Between the lower heater of a wafer bonder and the chamber's floor lies an air-cooled disc, which also carries the press force. Radii (R) and angles run from the chamber's axis.

- Floor: flat, with air inlet at R22 and outlet at R44, both at 0°, and six M5 threads at R69 from 30°.
- Heater: stands on ten 10 mm ceramic posts, whose feet are 22 mm above the floor: R68 at 0/120/240°, R33 at 75/165/255/345°, R65 at 60/180/300°. M4 screws come down through the R68 posts. Round the posts a ceramic disc, 150 mm wide and 11.5 mm thick, lies loose on the cooler.
- Thermocouple: a 1 to 3 mm sheath runs from centre to rim at 105°, no higher than the posts' feet, with an M3 screw beside it at R56, whose 1.5 mm high head stands in a 2 mm deep recess in the ceramic disc. Under its 6.8 mm foot sits a spring 11.5 mm long, whose top is 4.5 mm down.
- Two leads: M3 on the R75 rim, 4 mm down, at 76° and 234°.
- 4.4 kN; vacuum outside; 6.5 bar inside if the outlet blocks.
- 25 a year.

Air has to sweep the disc without weakening it under the posts. Two ring channels, 8 mm wide and 12 mm deep, start over the ports and are joined at 180°, so the air goes round both. They are open below, where the floor closes them, which saves a brazed lid.

The R33 posts stand over the 14 mm rib between the channels. The joining slot is 7 mm wide, because at 8 mm it would run under the post at 165°. Above the channels at least 7 mm of steel remains.

An O-ring groove, 118 mm inside, keeps the air out of the vacuum. With the outlet blocked, (0.65 + 0.1) MPa × 12,500 mm² = 9.4 kN lifts the disc. That is 1.6 kN for each vented M5 screw, or 120 MPa. The screws' heads are sunk below the top.

A groove takes the sheath, and a well 7 mm wide and 16 mm deep takes foot and spring.

I turn the 150 mm disc from 304 and mill both faces. Electropolished, it reflects most of the heat that the ceramic disc above it radiates.

The model, in CadQuery:

```python
"""Bottom cooler."""

from math import acos, atan2, degrees, hypot
import cadquery as cq

CAP_HEAD = {3: (5.5, 3, 2.5), 4: (7, 4, 3), 5: (8.5, 5, 4), 6: (10, 6, 5), 8: (13, 8, 6)}
CLEAR = {2: 2.4, 2.5: 2.9, 3: 3.4, 4: 4.5, 5: 5.5, 6: 6.6, 8: 9}
PLATEN_D = 150
COOLER_H = 22
INSULATOR_T = 12
HEATER_SCREW_R = 68
COOLER_SCREW_R, COOLER_SCREW_SEAT = 69, 10
COOLING_RADII, COOLING_W, COOLER_SEAL = (22, 44), 8, 118
ELEMENT_START = 9
ELEMENT_PITCH = 10
ELEMENT_HALF_TURNS = 11
COLD_END, SHEATH_BEND = (-ELEMENT_START - (ELEMENT_HALF_TURNS - 0.5) * ELEMENT_PITCH / 2, -52), 6
POT_D = 6
POT_SCREW_Z = -16
POT_R = (PLATEN_D + POT_D) / 2 + 0.3
PROBE_ANGLE = 60
PROBE_OUT = PLATEN_D / 2 + SHEATH_BEND + 0.5
ELEMENT_POT_ANGLE, PROBE_POT_TURN = degrees(atan2(*COLD_END[::-1]) + acos(POT_R / hypot(*COLD_END))), degrees(acos(POT_R / PROBE_OUT))
POT_ANGLES = (ELEMENT_POT_ANGLE, PROBE_ANGLE + PROBE_POT_TURN)
CHUCK_PROBE_D = 3
CHUCK_PROBE_ANGLE = 105
PROBE_WELL_D = 7
PROBE_FOOT_SINK = 4.5
PROBE_SPRING_L = 11.5
CHUCK_PROBE_SCREW = (56, 4)


def ring(inside, outside, height):
    return cq.Workplane("XY").circle(outside / 2).circle(inside / 2).extrude(height)


def face_groove(seal, cord):
    """The groove of a face seal, squeezed by a quarter."""
    return ring(seal, seal + 2.7 * cord, 0.75 * cord)


# Two ring channels, joined opposite the ports and closed by the floor
inner, outer = COOLING_RADII
cooler = cq.Workplane("XY").circle(PLATEN_D / 2).extrude(COOLER_H)
for radius in COOLING_RADII:
    cooler = cooler.cut(ring(2 * radius - COOLING_W, 2 * radius + COOLING_W, 12))
link = (
    cq.Workplane("XY")
    .center(-(inner + outer) / 2, 0)
    .slot2D(outer - inner + COOLING_W - 1, COOLING_W - 1)
    .extrude(12)
)
cooler = cooler.cut(link).cut(face_groove(COOLER_SEAL, 3))

# Cooler screws, heater screws and the probe well, from the top
cooler = (
    cooler.faces(">Z").workplane(origin=(0, 0, COOLER_H))
    .polarArray(COOLER_SCREW_R, 30, 360, 6)
    .cboreHole(CLEAR[5], CAP_HEAD[5][0] + 1, COOLER_H - COOLER_SCREW_SEAT)
    .polarArray(HEATER_SCREW_R, 0, 360, 3)
    .hole(4, 10)
    .pushPoints([(0, 0)])
    .hole(PROBE_WELL_D, PROBE_FOOT_SINK + PROBE_SPRING_L)
)

# Chuck probe groove and its screw
probe_slot = (
    cq.Workplane("XY", origin=(0, 0, COOLER_H))
    .center(PLATEN_D / 4, 0)
    .slot2D(PLATEN_D / 2 + CHUCK_PROBE_D + 0.1, CHUCK_PROBE_D + 0.1)
    .extrude(-CHUCK_PROBE_D)
)
probe_screw = (
    cq.Workplane("XY", origin=(0, 0, COOLER_H))
    .center(*CHUCK_PROBE_SCREW)
    .circle(3 / 2)
    .extrude(-7)
)
for tool in (probe_slot, probe_screw):
    cooler = cooler.cut(tool.rotate((0, 0, 0), (0, 0, 1), CHUCK_PROBE_ANGLE))

# Threads that hold the two leads, in the rim
pot_thread = (
    cq.Workplane("YZ", origin=(PLATEN_D / 2, 0, COOLER_H + INSULATOR_T + POT_SCREW_Z))
    .circle(3 / 2)
    .extrude(-8)
)
for angle in POT_ANGLES:
    cooler = cooler.cut(pot_thread.rotate((0, 0, 0), (0, 0, 1), angle))

result = cooler
```
